Where a robot's arm ends, this part joins it to the yoke that carries the knife, and holds a feeler's pivot sensor. Take the pivot axis as datum, forward being toward the meat. The arm is a 2 mm sheet box, from 90.5 mm behind to 26.5 in front and from 25 below to 33 above. On the other side the yoke spans 90.5 to 40.5 behind, and 17 below to 33 above. The sensor has an 18 mm body and M3 screws 15 mm before and behind the axis. A spring post, M3, sits 36.5 behind and 16.9 above; a 6 mm stop pin 6.5 behind and 17.9 below. Leads pass in a 24 mm grommet, 65.5 behind and 7 above. The yoke side weighs 8 kg, centred 130 mm out. It gets fat spray; 150 a year.

Two boxes of different depth meet here, so the part is a flat diaphragm between them, laser-cut from 304 and welded to both. All holes come from the same cut, which fixes sensor, stop and spring post to each other.

It is 4 mm thick for two reasons. The sensor's M3 screws get eight turns of thread without nuts behind. And the yoke's floor lands about 8.5 mm above the arm's lower sheet, so the plate has to bend: 80 N × 130 mm over the yoke's 50 mm height is 208 N, and 208 × 8.5 / 133 = 13 MPa.

The outline follows the arm's end, 117 × 58 mm, with the lower rear corner left square, 90.5 mm behind the axis and 25 below it. Cut off by 14 × 8 mm to meet the yoke's underside, it would open a three-cornered hole of about 8.5 × 4.9 mm inside the arm's 2 mm sheets, through which fat spray gets into the arm. The sensor's hole is 18.3 mm, the stop pin's 6.1, for a pin that is welded in.

The model, in CadQuery:

```python
"""Left cheek. The origin is on the meat spit's axis at floor level; the pivot axis runs along x at y = -246.5, z = 934. Forward is +y, up is +z."""

import math
import cadquery as cq

FEELER_SWING = 40
BLOCK_H = 30
COL_BACK = -175
SPINE_T = 5
SPINE_FACE = COL_BACK - SPINE_T
LIFT_FACE = SPINE_FACE - BLOCK_H
LIFT_PLATE_T = 10
ARM_LOW, ARM_TOP, ARM_FRONT = 909, 967, -337
ARM_BACK = LIFT_FACE - LIFT_PLATE_T
YOKE_BACK = -287
YOKE_L = -126
CHEEK_OUT = 130
CHEEK_WAY = ((ARM_FRONT + YOKE_BACK) / 2, 941)
PIVOT_Y, PIVOT_Z = -246.5, 934
FEELER_LEAN = FEELER_SWING / 2
STOP_RADIUS = 19
STOP_D = 6
SPRING_ARM = 18
SPRING_POST_Y = -283
SENSOR_HOLES = 30


def polar(radius, degrees, at=(0, 0)):
    return at[0] + radius * math.cos(math.radians(degrees)), at[1] + radius * math.sin(math.radians(degrees))


FEELER_STOP = polar(STOP_RADIUS, 270 - FEELER_SWING + FEELER_LEAN, (PIVOT_Y, PIVOT_Z))
FEELER_HOOK = polar(SPRING_ARM, 90 + FEELER_LEAN, (PIVOT_Y, PIVOT_Z))
SPRING_POST = (SPRING_POST_Y, FEELER_HOOK[1])
SENSOR_SCREWS = [(PIVOT_Y + i * SENSOR_HOLES / 2, PIVOT_Z) for i in (-1, 1)]
ARM_R = -CHEEK_OUT


def make_left_cheek():
    return (
        cq.Workplane("YZ", origin=(YOKE_L, 0, 0))
        .polyline([(ARM_FRONT, ARM_LOW), (ARM_BACK, ARM_LOW), (ARM_BACK, ARM_TOP), (ARM_FRONT, ARM_TOP)])
        .close()
        .extrude(ARM_R - YOKE_L)  # shuts the arm's whole end
        .edges("|X and >Y").fillet(2)
        .pushPoints([(PIVOT_Y, PIVOT_Z)]).hole(18.3)
        .pushPoints([CHEEK_WAY]).hole(24)
        .pushPoints([*SENSOR_SCREWS, SPRING_POST]).hole(3)
        .pushPoints([FEELER_STOP]).hole(STOP_D + 0.1)
    )


result = make_left_cheek()
```
